Electricians must be able to identify an indoor panelboard with its door shut. A plate on the front, above the door, gives the maker's name and the ratings.

- Surface: flat painted steel. The free band is 107 mm high, between the door opening and the front's top edge, and more than 300 mm wide.
- Text: six lines, for maker, voltage, phases and wires, frequency, current and fault current.
- Screw heads elsewhere on the front stand 3.8 mm proud. The plate must not add to the panel's depth.
- The front is already painted when the plate goes on, and must not be drilled.
- Load: its own weight, on an upright face.
- 4,000 a year.

Six lines of text have to fit a band 107 mm high. A plate 101.6 x 50.8 mm takes them at 7 mm pitch, 42 mm in all, and fills less than half the band's height.

White ABS sheet gives dark print a good contrast and needs no paint. At 1.5 mm thick it stays flat in handling and lies 2.3 mm below the screw heads, so the panel gets no deeper. It weighs about 10.2 x 5.1 x 0.15 cm x 1.05 g/cm3 = 8 g, which adhesive holds easily on an upright face, without holes in the paint.

The shape is a plain rectangle with 0.5 mm corner radii. A steel-rule die cuts it in one stroke and costs little, which suits 4,000 a year.

CAD program (FreeCAD, mm):

```python
"""Nameplate. Origin: middle of the lower edge, on the face."""

import FreeCAD as App
import Part
from FreeCAD import Vector

NAMEPLATE = (101.6, 50.8, 1.5)

w, h, t = NAMEPLATE
plate = Part.makeBox(w, h, t, Vector(-w / 2, 0, -t))
corners = [e for e in plate.Edges if e.BoundBox.ZLength > t / 2]
plate = plate.makeFillet(0.5, corners)

result = plate
Part.show(result)
```
